We need a cover for four finger drives and a circuit board on a forearm splint; 100 a year. Measure x from the wrist toward the elbow, angles round the arm from the thumb's side over the back, heights from the splint's surface. That surface is 73 x 56 mm at x = 20 and 94 x 93.5 at x = 224.

The drives stand up to 19 mm high between x = 37 and 159, at 28, 63, 96 and 129°. The 44 x 46 mm board sits at x = 181, 120°. Four 6 mm posts with M2 threads stand at (24, 40°), (26, 107°), (163.5, 44°) and (209.5, 118°); the front two end 0.4 mm above the surface, the rear two 3.6 mm, leaning 75° toward the elbow. Four wire ridges, about 7 mm wide, pass under the front at about 29, 56, 91 and 125°. On the thumb's side it meets the splint's raised wall, 11 to 20 mm above the arm's mid-height. A cable clamp lies on the little finger's side from x = 165 to 186.

Stay under 28 mm high. It gets knocked on tables, and comes off for service.

The cover follows one person's arm and is needed once per set, so a mould makes no sense. I print it in PA12 powder with the show face down, where the skin comes out finest.

The wall is 2 mm. Over the drives the outside stands 19 to 24 mm above the splint, and the inside 17 to 22. The low end lies over their sunk noses, which stay about 1 mm under it. Farther back the inside clears them, but over one screw head of the drive at 28° by only about 0.3 mm. The cover rolls down to the surface at front and rear.

The lower edge keeps 0.3 mm off the splint's surface, 0.6 mm or more along the little finger's side, and 0.2 mm off its side wall. A PA12 print 197 mm long may be off by 0.3 %, or 0.6 mm, so these gaps alone do not keep it from riding. Try each cover on its splint before the screws go in, and file the edge or the inside where it touches.

It seats on the four posts alone. At each it has a 6.6 mm clearance round the post, 2 mm of material under the screw head, a 2.4 mm hole and a 4.1 mm recess for the head. Front and rear screws are up to 186 mm apart, where 0.3 % is again 0.6 mm, and the front holes give their screws only 0.2 mm each way. Put the rear screws in first; if the front ones then miss their threads, file hole and recess longer along the arm. Openings in the front rim pass the wire ridges, and a notch drops over the cable clamp. Nothing is attached to the hood, so four screws free it.

CAD program (build123d, mm):

```python
"""Hood."""

import math
from bisect import bisect
from functools import cache
from itertools import accumulate
from typing import NamedTuple
from build123d import *

FINGER_Z = -10
WIRE_Z = 7
WIDE_L, NARROW_L, LONG_L, SLIDER_L, TIP_L = 7.5, 7, 18.5, 2, 14
SLIDE = 9
ROOT_RING = 6.5
ROOT_L = 28
SPIGOT_L = 3


class Gap(NamedTuple):
    """A joint in the chain of links along a finger, which is not part of the hood; its values do not change the hood's shape."""
    pitch: float
    centre: float
    stop: float
    low: float
    sweep: float
    pin: float


KNUCKLE, MIDDLE = Gap(WIDE_L, FINGER_Z, 18, 1, 24.5, 12), Gap(NARROW_L, -4.5, 32, 1.5, 39, 17)


class Digit(NamedTuple):
    """Where a spine, the chain of links along a finger, starts and heads, its short segments, its full bend at knuckle and middle joint, and how far it is closed."""
    at: tuple
    heading: float
    dip: float
    roll: float
    wide: int
    narrow: int
    knuckle: float
    middle: float
    closed: float


DIGITS = {
    "thumb": Digit((-29.5, 33.5, 48.5), 34, 27, 76, 2, 1, 50, 64, 0.25),
    "index": Digit((-61, 13.3, 72.2), 6.5, 1.5, -4.5, 4, 2, 80, 85, 0.12),
    "middle": Digit((-61.5, -9.7, 73), 5.5, 2.5, -3, 4, 2, 85, 95, 0.05),
    "ring": Digit((-59.5, -33, 71.7), 0, 1, 4, 4, 2, 90, 95, 0.05),
}  # only the place, heading, dip and roll reach the hood: they set where each wire ridge ends
FOREARM = [(20, -58, 15, 24, 80, 2.3, 6.5), (224, -68, 26, -10.5, 83, 2.3, 3)]
SPLINT_WALL = 3.2
RIB_D = 7
THUMB_BOW, THUMB_LEADS = [(30, 10.5, 71.5), (19, 15, 73.5)], (12.5, 11.5)  # control points that keep the thumb's channel to a radius of 28 and more
CHANNELS = {"index": [(20, -4.5, 77), (-2, 2, 76)], "middle": [(20, -22, 77.5), (-2, -17, 78.5)], "ring": [(20, -38, 75.5), (-2, -34, 76.5)]}
HOOD = [(-14, 22, 160, 3, 4, 4, 36), (-7, 19, 165, 11, 16, 17, 36), (8, 18, 168, 17, 24, 25, 36), (28, 18, 169, 20, 23.5, 25, 34), (48, 19, 169, 21, 23, 24, 27),
        (64, 20, 176, 21, 23, 23.5, 26), (78, 21, 190, 21, 23, 23.5, 32), (90, 21, 205, 21, 23, 23.5, 32), (104, 22, 212, 21, 23, 23.5, 27), (120, 22, 215, 21, 22.5, 23.5, 25),
        (140, 23, 210, 21, 19.5, 22, 27), (160, 24, 203, 15, 9, 17, 30), (176, 25, 198, 11, 5, 15, 28), (187, 26, 195, 8, 4, 13, 26), (194, 29, 189, 3, 3, 4, 30)]
HOOD_STATIONS, HOOD_SHOULDER, HOOD_WALL = (45, 137, 175), 25, 2
HOOD_SCREWS = [(24, 40, 0.4, 0), (26, 107, 0.4, 0), (163.5, 44, 3.6, 75), (209.5, 118, 3.6, 75)]  # x, angle, height, and lean toward the elbow
HOOD_BOSS_D, HOOD_BOSS_T = 7, 2
TRAY_RIM = [(10, 71.5), (25, 71.5), (42, 63), (180, 51)]  # under this line the thumb's side of the hood belongs to the splint
LEAD_OUT = Plane((174, -70, 32))
BUSH_GRIP = 6
GRIP_X = (-9, 12)
GRIP_T = 4.8
DRIVE_AT = {"thumb": (48, 28, 0.5), "index": (37.5, 63, 1.5), "middle": (37.5, 96, 1.5), "ring": (37.5, 129, 1.5)}  # x, angle, and how deep the nose is sunk
TRAVEL = {"thumb": 34, "index": 55, "middle": 55, "ring": 55}
DRIVE_LIFT = 0.5
NOSE = 6
PUSH_Z = 2.7
NUT_L = 11
NUT_END = 0.5
SHOULDER = 1.5
DRIVE_END = -22.5
POST_D = 5.5


def section(x, y0, y1, z0, z1, n):
    """The outline across X at x, y0 to y1 wide and z0 to z1 high. n: 2 an ellipse, 3 full, 6 nearly square."""
    y, z, edges = (y0 + y1) / 2, (z0 + z1) / 2, []
    for high in (z1 - z, z0 - z):
        turns = [k * math.pi / 200 for k in range(201)]
        fine = [Vector(x, y + (y1 - y) * math.copysign(abs(math.cos(t)) ** (2 / n), math.cos(t)), z + high * round(math.sin(t), 9) ** (2 / n)) for t in turns]
        run = [0, *accumulate((b - a).length for a, b in zip(fine, fine[1:]))]
        spots = [(bisect(run, s := run[-1] * k / 8) - 1, s) for k in range(1, 8)]
        points = [fine[0], *(fine[i] + (fine[i + 1] - fine[i]) * ((s - run[i]) / (run[i + 1] - run[i])) for i, s in spots), fine[-1]]
        ways = [Vector(0, 0, way * high).normalized() * (run[-1] / 8) for way in (1, -1)]
        edges.append(Edge.make_spline(points, ways, parameters=list(range(9)), scale=False))
    return Wire(edges)


def hermite(t, h, a, b, p, q):
    """The cubic from a with slope p to b with slope q, over a step h."""
    return (1 + 2 * t) * (1 - t) ** 2 * a + t * (1 - t) ** 2 * h * p + t * t * (3 - 2 * t) * b + t * t * (t - 1) * h * q


def even(rows, count):
    """Rows at even steps, on curves that pass through the given ones and never overshoot them."""
    steps = [math.hypot(b[0] - a[0], max(abs(v - u) for u, v in zip(a[1:5], b[1:5]))) for a, b in zip(rows, rows[1:])]
    rates = [[(v - u) / h for u, v in zip(a, b)] for a, b, h in zip(rows, rows[1:], steps)]
    slopes = [rates[0], *([2 * p * q / (p + q) if p * q > 0 else 0 for p, q in zip(a, b)] for a, b in zip(rates, rates[1:])), rates[-1]]
    out = []
    for i in range(count):
        s, k = i * sum(steps) / (count - 1), 0
        while k < len(steps) - 1 and s > steps[k]:
            s, k = s - steps[k], k + 1
        t, h = s / steps[k], steps[k]
        out.append([hermite(t, h, *column) for column in zip(rows[k], rows[k + 1], slopes[k], slopes[k + 1])])
    return out


def rod(plane, d, length):
    """A cylinder that stands on the plane, or hangs under it if its length is negative."""
    return Solid.make_cylinder(d / 2, abs(length), plane.offset(min(length, 0)))


def block(x0, x1, y0, y1, z0, z1):
    return Solid.make_box(abs(x1 - x0), abs(y1 - y0), abs(z1 - z0), Plane((min(x0, x1), min(y0, y1), min(z0, z1))))


def cut(*shapes):
    add(list(shapes), mode=Mode.SUBTRACT)


def spot(place, x=0, y=0, z=0):
    return (place * Pos(x, y, z)).position


def way(place, x=0, y=0, z=0):
    return spot(place, x, y, z) - place.position


def eased(x, xs, values):
    """A value between stations, on a curve that never overshoots them."""
    rates = [(v - u) / (b - a) for a, b, u, v in zip(xs, xs[1:], values, values[1:])]
    slopes = [rates[0], *(2 * p * q / (p + q) if p * q > 0 else 0 for p, q in zip(rates, rates[1:])), 0]
    if x <= xs[0] or x >= xs[-1]:
        return values[-1] if x > xs[0] else values[0] + slopes[0] * (x - xs[0])
    k = bisect(xs, x) - 1
    h = xs[k + 1] - xs[k]
    return hermite((x - xs[k]) / h, h, values[k], values[k + 1], slopes[k], slopes[k + 1])


class Link(NamedTuple):
    kind: str
    place: Location
    length: float
    gap: Gap | None  # behind it; none where it slides
    bend: float  # of that gap, when the digit is closed


def tilt(gap, angle):
    return Pos(0, 0, gap.centre) * Rot(0, angle, 0) * Pos(0, 0, -gap.centre)


def draw(digit):
    """How far the slider must come out for the closed finger to keep its length."""
    return min((MIDDLE.centre - FINGER_Z) * math.radians(DIGITS[digit].middle), SLIDE)


@cache
def chain(digit):
    """The links of a spine, from root to tip."""
    d = DIGITS[digit]
    place = Pos(d.at) * Rot(0, 0, 180 - d.heading) * Rot(0, d.dip, 0) * Rot(d.roll, 0, 0)
    knuckle, middle = (KNUCKLE, d.knuckle / (d.wide + 1)), (MIDDLE, d.middle / (d.narrow + 1))
    links = [Link("Root", place, 0, None, 0)]
    for kind, length, gap, bend in [*[("Wide segment", WIDE_L, *knuckle)] * d.wide, ("Long segment", LONG_L, *knuckle), ("Slider", SLIDER_L, None, 0),
                                    *[("Narrow segment", NARROW_L, *middle)] * d.narrow, ("Tip", TIP_L, *middle)]:
        place = place * Pos(links[-1].length, 0, 0) * (tilt(gap, bend * d.closed) if gap else Pos(draw(digit) * d.closed, 0, 0))
        links.append(Link(kind, place, length, gap, bend))
    return links


def arm_row(x):
    a, b = FOREARM
    return [u + (v - u) * (x - a[0]) / (b[0] - a[0]) for u, v in zip(a, b)]


def skin(x, angle, height=0):
    """A point over the splint's forearm part; the angle counts from the thumb's side over the back."""
    _, y0, y1, z0, z1, n, _ = arm_row(x)
    c, s = math.cos(math.radians(angle)), math.sin(math.radians(angle))
    r = (abs(2 * c / (y1 - y0)) ** n + abs(2 * s / (z1 - z0)) ** n) ** (-1 / n) + height
    return Vector(x, (y0 + y1) / 2 + r * c, (z0 + z1) / 2 + r * s)


def seat(x, angle, height=0, rise=0, length=50):
    """The plane that touches the forearm part there, with x toward the wrist, lifted by height, and by rise more that length back."""
    along = skin(x, angle) - skin(x + length, angle, rise)
    up = (skin(x, angle + 1) - skin(x, angle - 1)).cross(-along).normalized()
    return Plane(skin(x, angle) + up * height, x_dir=along, z_dir=up)


def nut_home(travel):
    """The nut's front face with the finger straight."""
    return -NOSE - NUT_END - travel


def bearing_x(travel):
    return nut_home(travel) - NUT_L - NUT_END - SHOULDER


def drive_length(travel):
    return -bearing_x(travel) - DRIVE_END


def drive_seat(digit):
    x, angle, sink = DRIVE_AT[digit]
    return seat(x, angle, -sink, sink + DRIVE_LIFT, drive_length(TRAVEL[digit]))


def limb(rows, inside=None, grow=0, past=0):
    """The splint's outer shape through the rows, or with inside the room within its wall and that much more."""
    rows = even(rows, 16) if len(rows) > 2 else [arm_row(rows[0][0] - past), arm_row(rows[1][0] + past)]
    wires = []
    for x, y0, y1, z0, z1, n, back in rows:
        side, back = (-grow, -grow) if inside is None else (SPLINT_WALL + inside, back + inside)
        wires.append(section(x, y0 + side, y1 - side, z0 + side, z1 - back, n))
    return Solid.make_loft(wires)


@cache
def channel(digit):
    """The wires' way from a drive's nose to the spigot of its root."""
    drive, root = drive_seat(digit).location, chain(digit)[0].place
    start, end = spot(drive, 0, 0, PUSH_Z), spot(root, -ROOT_RING - ROOT_L - SPIGOT_L, 0, WIRE_Z)
    if digit == "thumb":
        return Edge.make_bezier(start, start + way(drive, THUMB_LEADS[0]), *THUMB_BOW, end - way(root, THUMB_LEADS[1]), end)
    return Edge.make_spline([Vector(p) for p in (start, *CHANNELS[digit], end)], [way(drive, 1), way(root, 1)])


def screw_seat(x, angle, height, lean):
    """Where the hood lies on one of the splint's posts."""
    return Plane(seat(x, angle, height).location * Rot(0, -lean, 0))


def meridian(angle, wall):
    """The hood's section in the plane through the forearm's axis, or with wall the room under it."""
    flank = wall * (max(angle - 170, 0) - max(15 - angle, 0)) / 20  # keeps the wall's thickness where it turns in under the arm
    front, rear, *heights, tail = (eased(angle + flank, [row[0] for row in HOOD], [row[k] for row in HOOD]) for k in range(1, 7))
    front, rear, nose, tail = front + 1.1 * wall, rear - 1.5 * wall, HOOD_SHOULDER - wall, tail - 1.5 * wall
    xs = [front + nose * u for u in (0, 0.03, 0.12, 0.3, 0.6)] + [front + nose + (rear - tail - front - nose) * k / 9 for k in range(10)] + [rear - tail * u for u in (0.7, 0.45, 0.25, 0.1, 0)]
    roll = lambda u, power: (1 - (1 - min(u, 1)) ** 2) ** power
    rise = lambda x: eased(x, HOOD_STATIONS, heights) * roll((x - front) / nose, 0.5) * roll((rear - x) / tail, 0.75)
    line = [(front - 0.2, -3), *((x, rise(x)) for x in xs), (rear + 0.8, -3)]
    points = [skin(x, angle, h - wall) for x, h in line]
    steps = [0, *accumulate([3, 3, 4, 5, 8, 10, *[12] * 9, 9, 8, 7, 6, 5, 3])]
    feet = [skin(p.X, angle, -8 - wall) for p in (points[-1], points[0])]
    return Wire([Edge.make_spline(points, parameters=steps), *Wire.make_polygon([points[-1], *feet, points[0]], close=False).edges()])


@cache
def hood_body(wall=0):
    first, last = HOOD[0][0] + 1.5 * wall, HOOD[-1][0] - 1.5 * wall
    return Solid.make_loft([meridian(first + (last - first) * (k / 28 - math.sin(k * math.pi / 14) / 12), wall) for k in range(29)])


@cache
def hood_shell():
    with BuildPart() as room:
        add(hood_body(HOOD_WALL))
        cut(*[rod(screw_seat(*place), HOOD_BOSS_D, 30) for place in HOOD_SCREWS])
    return hood_body() - room.part


def below_rim(gap=0):
    with BuildPart() as side:
        with BuildSketch(Plane.XZ.offset(-5)):
            Polygon((TRAY_RIM[0][0], 0), (TRAY_RIM[-1][0], 0), *[(x, z + gap) for x, z in TRAY_RIM[::-1]], align=None)
        extrude(amount=-50)
    return side.part


@cache
def make_hood():
    with BuildPart() as hood:
        add(hood_shell())
        cut(limb(FOREARM, grow=0.3, past=6), below_rim(0.2))
        flanks = [skin(x, angle, 0.6) + Vector(0, 0, 3) for x, angle in ((10, 0), (220, 0), (220, 180), (10, 180))]
        extrude(Face(Wire.make_polygon(flanks)), 30, dir=(0, 0, -1), mode=Mode.SUBTRACT)
        for digit in DIGITS:
            a, b = (min(channel(digit).positions([k / 50 for k in range(51)]), key=lambda p: abs(p.X - x)) for x in (28, 19))
            cut(rod(Plane(a - (b - a) / 2, z_dir=b - a), RIB_D + (0.8 if digit == "thumb" else 2.4), 20))
        for place in HOOD_SCREWS:
            plane = screw_seat(*place)
            cut(rod(plane, POST_D + 1.1, -3), rod(plane, 2.4, 5), rod(plane.offset(HOOD_BOSS_T), 4.1, 30))
        cut(LEAD_OUT.location * block(GRIP_X[0] - 0.4, GRIP_X[1] + 0.4, -GRIP_T - 0.4, 10, -10, BUSH_GRIP + 2.5))  # drops over the leads' clamp
    return hood.part


result = make_hood()
```
